- Left half of a drone's pitch control. A square bar from the right half drives it; both must move as one, without play.
- Datum: aircraft centreline on the hinge axis. Distances in mm, outward and aft.
- Bay: from 31 to 325 outward. The tailplane is 10.4 thick at the hinge inboard and 11.1 outboard; its trailing edge lies 45 aft.
- Drive bar: carbon, 5 × 5, centred on the hinge axis, reaching 52 outward. Its flats stand at 45°.
- Hinge: 3 mm rod from 77 outward to beyond the outer end, held in lugs 8 wide and 7 in diameter at 88 and 230.
- The tailplane half is slid on sideways with the elevator already hinged to it, and must come off again.
- Torque from the bar: up to 0.36 N m. Travel: 20° each way.
- Annual quantity: 3.

Sliding onto the bar needs clearance, but flying needs none. The root therefore has a 5.3 mm square socket and a set screw, 42 mm from the centreline, in a metal insert. The screw presses the bar against the far wall. The socket is shifted by 0.15 mm so that the clamped bar lies on the hinge axis.

The bar's slant lets the screw come in from below and behind, where a key can reach it with the tailplane fitted.

The first 22 mm of the nose is solid around the socket, back to 10 mm behind the hinge. Elsewhere the elevator is a 0.8 mm shell of sintered PA12, open behind the nose so that powder comes out. Ribs with 2 mm cheeks carry the rod beside each lug.

It is printed standing, with the hinge bore upright, and drilled to 3.1 mm. No horn is needed on this half.

The part in CadQuery (millimetres):

```python
"""Left elevator. x runs outward from the aircraft's centreline, y aft and z up; the hinge axis lies at y = 812, z = -26."""

import math
import cadquery as cq

SKIN = 0.8  # flying surfaces
EDGE = 1.2  # thickness of trailing edges
FIT = 0.3  # play of tubes and spigots in their seats
GAP = 0.6  # round a control surface
LEAD_IN = 0.4
INSERT_D = 4
TAILPLANE = [(31, 680, -26, 857, -26, 18, 0), (325, 741, -26, 857, -26, 14, 0)]
RIB = 1.5  # closed ends
HINGE_D = 3
HINGE_BORE = 3.1  # drilled through after printing
TORQUE_BAR, TORQUE_REACH, TORQUE_SCREW, TORQUE_TURN = 5, 52, 42, 45  # square joiner of the elevators; station and slant of its set screws
HINGE_Y, HINGE_Z = 812, -26
START, END, KNUCKLES = 32, 324, (88, 230)
KNUCKLE_W, KNUCKLE_D = 8, 7
NOSE_RIB = 6.5  # the ribs of a control surface end so far behind its hinge


def brick(x0, x1, aft):
    """A block across the nose that ends so far behind the hinge."""
    return cq.Workplane(origin=(x0, HINGE_Y - 20, -60)).box(x1 - x0, 20 + aft, 120, centered=False)


def bore(mouth, floor, d):
    """A hole along the hinge axis with a lead-in at its mouth, which faces outward."""
    return (
        cq.Workplane("XY", origin=(0, HINGE_Y, HINGE_Z))
        .moveTo(floor, 0)
        .lineTo(mouth + 0.1, 0)
        .lineTo(mouth + 0.1, d / 2 + LEAD_IN + 0.1)
        .lineTo(mouth - LEAD_IN, d / 2)
        .lineTo(floor, d / 2)
        .close()
        .revolve(360, (0, 0, 0), (1, 0, 0))
    )


def station(surface, s):
    """The row of a straight-tapered surface at s."""
    a, b = surface
    return tuple(p + (q - p) * (s - a[0]) / (b[0] - a[0]) for p, q in zip(a, b))


def half_thickness(s):
    """From the camber line to the skin above the hinge (NACA four-digit form)."""
    _, y0, _, y1, _, thick, _ = station(TAILPLANE, s)
    u = (HINGE_Y - y0) / (y1 - y0)
    return 5 * thick * (0.2969 * u**0.5 - 0.126 * u - 0.3516 * u**2 + 0.2843 * u**3 - 0.1036 * u**4) + u * EDGE / 2


def nose_radius(s):
    """The radius of the control surface's nose at s."""
    a, b = half_thickness(START), half_thickness(END)
    return a + (b - a) * (s - START) / (END - START)


def outline(s, wall):
    r, chord = nose_radius(s), TAILPLANE[0][3] - HINGE_Y
    sine = (r - EDGE / 2) / chord
    tail, half = ((r - wall - 0.35) / sine, 0.35) if wall else (chord, EDGE / 2)
    r -= wall
    y, z = r * sine, r * math.sqrt(1 - sine**2)
    return (
        cq.Workplane("YZ", origin=(s, HINGE_Y, HINGE_Z))
        .moveTo(y, z)
        .threePointArc((-r, 0), (y, -z))
        .lineTo(tail, -half)
        .lineTo(tail, half)
        .close()
        .val()
    )


def flap_body(s0, s1, wall=0):
    """A control surface: a round nose about the hinge and two flat flanks. With a wall, the room inside it."""
    return cq.Workplane(obj=cq.Solid.makeLoft([outline(s0, wall), outline(s1, wall)], True))


# A shell that is open from end to end behind its hinge, so that the powder is blown out.
# Ribs fill its nose at its ends and at its knuckles.
notch = KNUCKLE_W / 2 + GAP
room = (
    flap_body(START - 1, END + 1, SKIN)
    .cut(brick(START - 2, TORQUE_REACH + 2, 10))
    .cut(brick(END - RIB, END + 2, NOSE_RIB))
)
for s in KNUCKLES:
    room = room.cut(brick(s - notch - 2, s + notch + 2, NOSE_RIB))

surface = flap_body(START, END).cut(room)
for s in KNUCKLES:
    surface = surface.cut(brick(s - notch, s + notch, KNUCKLE_D / 2 + 1.5))
    # the cheeks on both sides of each knuckle, in which the control surface bears on its rod
    for a, b in ((s - notch - 2, s - notch), (s + notch, s + notch + 2)):
        surface = surface.cut(bore(b, a - 0.5, HINGE_BORE))
surface = surface.cut(bore(END, END - RIB - 0.5, HINGE_D + FIT))

# The seat of the elevators' joiner: the flat for the set screws looks along slant
half = TORQUE_BAR / 2
turn = math.radians(TORQUE_TURN)
slant = (0, math.cos(turn), -math.sin(turn))
joiner = (
    cq.Workplane(cq.Plane(origin=(0, HINGE_Y, HINGE_Z), xDir=slant, normal=(1, 0, 0)))
    .center(FIT / 2, 0)
    .rect(2 * half + FIT, 2 * half + FIT)
    .extrude(TORQUE_REACH + 0.5)
)
set_screw_hole = (
    cq.Workplane(cq.Plane(origin=(TORQUE_SCREW, HINGE_Y, HINGE_Z), xDir=(1, 0, 0), normal=slant))
    .workplane(offset=half - 1)
    .circle(INSERT_D / 2)
    .extrude(10)
)

result = surface.cut(joiner).cut(set_screw_hole)
```
